Light scattered where the beam leaves a photometer's lamp shield must not travel over the shield's roof and out of the vents in the outer cover, and the shield must not be able to jump out of its 2.5 mm deep seat when the instrument is carried; one part, 1,500 a year, does both. Measured from midway between two M3 clearance holes in the roof, 14 mm apart in x, the vents span x = −61 to 71 and lie 43 to 58 mm above the roof, on the −y side, while the beam leaves on the +y side. The cover's inner bars reach in to y = −16, its ceiling is 61 mm above the roof at y = −12, its side wall is at x = −73, and warm air rises to the vents between y = −20 and −75. The shield and its roof span x = −35 to 81 and y = −85, the rear edge, to 25, the front edge.

A plain angle screens nearly all of the vents, but needs a rib in the cover to hold the shield: a foot on the shield's roof and an upright between the beam's outlet and the vents. It is 1 mm 5052 aluminium, laser cut, bent once and anodised black so that it reflects little.

The upright's outer face stands 12 mm from the line of the holes. That is 4 mm clear of the cover's bars, and the rising air passes on the vents' side of it without a detour.

Its height of 59.5 mm reaches past the tops of the vents and leaves 1.5 mm under the ceiling. Lifted level, the shield can therefore rise only 1.5 mm, less than the 2.5 mm depth of its seat. The upright alone does not hold the rear edge, though: it is 37 mm from the front edge and the rear edge 110 mm, so a shield that tips about its front edge is out of its seat at the rear when the upright has risen only 2.5 × 37 / 110 = 0.8 mm. The cover's designer is therefore asked for a rib under the ceiling at y = −80, behind the rising air: 1.5 mm thick, from x = −7 to 53, and about 15 mm deep, so that it ends 1.5 mm above the roof. It stands 68 mm behind the upright, so the angle needs no change for it. With the rib, the rear edge can rise only 1.5 × 110 / 105 = 1.6 mm, less than the seat's 2.5 mm; whether the shield stays in its seat when carried is to be tested.

The width of 136 mm is centred on the holes and clears the side wall by 5 mm. It screens the vents except for the last 3 mm at one end; whether light shows there is to be tested. The 18 mm foot has two 3.4 mm holes for M3 screws.

CAD program (OpenSCAD, mm):

```openscad
// Vent baffle. Stands on the lamp shield behind the vents, and reaches nearly
// to the cover, so that the shield cannot rise level out of its seat. A rib in
// the cover, at the brief's y = -80, is asked for to keep the shield's rear
// edge down; the angle alone does not.
// x = 0 is the upright's outer face, at the brief's y = -12; +x is the brief's
// +y, and +y is the brief's -x. z = 0 is the top of the shield's roof.

$fn = 96;

FOOT_L = 18;
FOOT_HOLES = [[12, -7], [12, 7]];
eps = 0.01;

function arc(c, r, a0, a1, n = $fn / 4) =
    [for (i = [0 : n]) let (a = a0 + (a1 - a0) * i / n) c + r * [cos(a), sin(a)]];

module holes(places, d, z0, z1) {
    for (p = places)
        translate([p[0], p[1], z0 - eps])
            cylinder(d = d, h = z1 - z0 + 2 * eps);
}

// An angle with its upright's outer face at x = 0 and its foot toward +x.
// The bend's inner radius is the sheet's thickness.
module bracket(t, width, height) {
    bend = [2 * t, 2 * t];
    difference() {
        rotate([90, 0, 0])
            linear_extrude(width, center = true)
                polygon(concat(
                    [[FOOT_L, 0], [FOOT_L, t]],
                    arc(bend, t, 270, 180),
                    [[t, height], [0, height]],
                    arc(bend, 2 * t, 180, 270)
                ));
        holes(FOOT_HOLES, 3.4, 0, t);
    }
}

bracket(1, 136, 59.5);
```
